This piece carries everything inside a 200 mm ball-caged quadcopter; 2,000 are needed a year, as light as possible. From its centre on the underside (x right, y forward), it takes four motors 55 mm out on the diagonals, each on four M2 screws from below on a 12 mm circle, in line with x and y, with the 3.8 mm shaft clip left free; a board on M2 screws 18.03 mm out on both axes; four 3.6 mm battery posts below, at x ±11, y 26 and -21.5, screwed from above; two 2.1 mm press-in pegs at x ±48.1, y -61.9; and five cage clamps with M2 screws 88.5 mm out, every 72° from the front, where the cage bars begin 93.6 mm out. A landing pulls down with 65 N at the posts, 10 N at each motor and 16 N at the board, while each motor lifts 3 N in flight.

The landing decides, not the thrust: 3 N on a 39 mm arm, 7.5 mm wide and 2.5 mm thick, makes only 15 MPa. I choose 7075-T6 sheet, which yields at about 500 MPa and bends before it breaks; the landing is estimated to put 290 MPa in it, still to be tested. It is routed in one set-up, tumbled to take off the edges, and anodised.

Four arms form an X, and braces lead the load from the motors to all five clamps. The tail braces are 6.4 mm wide, which leaves 2.2 mm of metal on each side of a peg hole; the others are 5 mm. Each tip ends 93.3 mm out, 0.3 mm short of its bar, so that it backs the bar in a side blow.

Motor pads are 20 mm across, with a 5 mm hole for the shaft clip. Inside corners have a 1.5 mm radius, for the cutter and against cracks. Screws entering from below get a 0.3 mm chamfer; the post holes have none, so that each post's whole end bears.

CAD program (FreeCAD, mm):

```python
"""Frame plate."""

import math

import FreeCAD as App
import Part
from FreeCAD import Vector


def sin(degrees):
    return math.sin(math.radians(degrees))


def cos(degrees):
    return math.cos(math.radians(degrees))


Z = Vector(0, 0, 1)
M2_CLEAR = 2.2
LEAD_IN = 0.3  # chamfer where one piece enters another
PLATE_T = 2.5
MOTOR_REACH = 55  # half of the 110 mm diagonal; the blades pass each other by 2 and the cage by 3
MOTOR_XY = MOTOR_REACH * cos(45)
ARMS = {"front right": 45, "front left": 135, "rear left": 225, "rear right": 315}
ARM_W, BRACE_W, TAIL_BRACE_W, NOSE_BRACE_SET = 7.5, 5, 6.4, 4
PAD_D, PAD_RELIEF = 20, 5
MOTOR_PCD = 12  # motor foot: 4 x M2 on a 12 mm circle
STACK = 25.5  # flight controller: M2 on a 25.5 mm square, turned 45 degrees
STACK_R = STACK * cos(45)
STACK_HOLES = [Vector(STACK_R * cos(a), STACK_R * sin(a), 0) for a in range(0, 360, 90)]
HUB_EDGE, EAR_W, CORNER_R = 3.5, 6.4, 1.5
POST_X, POST_FRONT, POST_REAR = 11, 26, -21.5
POSTS = [Vector(side * POST_X, y, 0) for y in (POST_FRONT, POST_REAR) for side in (1, -1)]
CLAMP_R = 88.5
CLAMP_ANGLES = [90 + 72 * k for k in range(5)]
TIP_IN, TIP_OUT, FRAME_TIP_W = 5.5, 4.8, 8  # each tip ends just short of its cage bar, and backs it
PEG_AT, PEG_HOLE = 10.5, 2  # along each tail brace from its clamp screw: takes a peg of the light carrier


def bar(a, b, width):
    """A round-ended strip of the frame from a to b."""
    along = (b - a).normalize() * (width / 2)
    left = Vector(-along.y, along.x, 0)
    wire = Part.Wire([
        Part.LineSegment(a - left, b - left).toShape(),
        Part.Arc(b - left, b + along, b + left).toShape(),
        Part.LineSegment(b + left, a + left).toShape(),
        Part.Arc(a + left, a - along, a - left).toShape(),
    ])
    return Part.Face(wire).extrude(Vector(0, 0, PLATE_T))


def rounded_box(start, length, width, radius, angle):
    """A block with rounded corners, from start outward along the ray at angle."""
    box = Part.makeBox(length, width, PLATE_T, Vector(start, -width / 2, 0))
    box = box.makeFillet(radius, [e for e in box.Edges if e.BoundBox.ZLength > PLATE_T / 2])
    return box.rotated(Vector(0, 0, 0), Z, angle)


def clamp_point(angle):
    return Vector(CLAMP_R * cos(angle), CLAMP_R * sin(angle), 0)


MOTOR_PLACES = {name: Vector(MOTOR_REACH * cos(a), MOTOR_REACH * sin(a), 0) for name, a in ARMS.items()}
FOOT_HOLES = [Vector(MOTOR_PCD / 2 * cos(a), MOTOR_PCD / 2 * sin(a), 0) for a in range(0, 360, 90)]
MOTOR_HOLES = [place + foot for place in MOTOR_PLACES.values() for foot in FOOT_HOLES]
PLATE_HOLES = MOTOR_HOLES + STACK_HOLES + [clamp_point(a) for a in CLAMP_ANGLES]  # entered from below, by a chamfer
TAIL_BRACES = [(clamp_point(90 - side * 144), Vector(side * MOTOR_XY, -MOTOR_XY, 0)) for side in (1, -1)]
PEGS = [tip + (motor - tip).normalize() * PEG_AT for tip, motor in TAIL_BRACES]


def inside_corners(body):
    """The sharp upright edges at which the outline turns inward."""
    found = []
    rim = [e for e in body.Edges if e.BoundBox.ZMax < PLATE_T / 2]
    for corner in [e for e in body.Edges if e.BoundBox.ZLength > PLATE_T / 2]:
        middle = corner.CenterOfMass
        at = Vector(middle.x, middle.y, 0)
        ways = []
        for e in rim:
            first, last = e.FirstParameter, e.LastParameter
            for end, other in ((first, last), (last, first)):
                if (e.valueAt(end) - at).Length < 1e-4:
                    ways.append((e.valueAt(end + 0.02 * (other - end)) - at).normalize())
        between = ways[0] + ways[1]
        if between.Length > 0.15 and not body.isInside(middle + between.normalize() * 0.05, 1e-6, False):
            found.append(corner)
    return found


def frame_outline():
    hub = STACK + 2 * HUB_EDGE
    parts = [rounded_box(-hub / 2, hub, hub, HUB_EDGE, 45)]
    for name, place in MOTOR_PLACES.items():
        parts.append(bar(Vector(0, 0, 0), place, ARM_W))
        pad = Part.makeCylinder(PAD_D / 2, PLATE_T)
        pad.Placement = App.Placement(place, App.Rotation(Z, ARMS[name] + 180))  # seam hidden in the arm
        parts.append(pad)
    for side in (1, -1):
        parts.append(bar(Vector(side * MOTOR_XY, MOTOR_XY + NOSE_BRACE_SET, 0), Vector(0, CLAMP_R - 2, 0), BRACE_W))
        parts.append(bar(Vector(side * MOTOR_XY, MOTOR_XY, 0), clamp_point(90 - side * 72), BRACE_W))
        for y in (POST_FRONT, POST_REAR):  # an ear for each post, webbed to its arm
            foot = math.copysign(POST_X + 1, y)
            parts.append(bar(Vector(side * POST_X, y, 0), Vector(side * POST_X, foot, 0), EAR_W))
        web_end = Vector(-side * POST_REAR - side * 4, POST_REAR + 4, 0)
        parts.append(bar(Vector(side * POST_X, POST_REAR, 0), web_end, EAR_W))
    for tip, motor in TAIL_BRACES:
        parts.append(bar(motor, tip, TAIL_BRACE_W))
    for angle in CLAMP_ANGLES:
        parts.append(rounded_box(CLAMP_R - TIP_IN, TIP_IN + TIP_OUT, FRAME_TIP_W, 0.8, angle))
    body = parts[0].multiFuse(parts[1:]).removeSplitter().Solids[0]
    return body.makeFillet(CORNER_R, inside_corners(body))


plate = frame_outline()
cutters = []
for holes, size in ((PLATE_HOLES, M2_CLEAR), (PEGS, PEG_HOLE)):
    for hole in holes:
        cutters.append(Part.makeCylinder(size / 2, PLATE_T, hole))
        cutters.append(Part.makeCone(size / 2 + LEAD_IN, size / 2, LEAD_IN, hole))
for post in POSTS:  # no chamfer: a post's whole end bears here
    cutters.append(Part.makeCylinder(M2_CLEAR / 2, PLATE_T, post))
for place in MOTOR_PLACES.values():  # room for the shaft's clip
    cutters.append(Part.makeCylinder(PAD_RELIEF / 2, PLATE_T, place))

result = plate.cut(cutters)
Part.show(result)
```
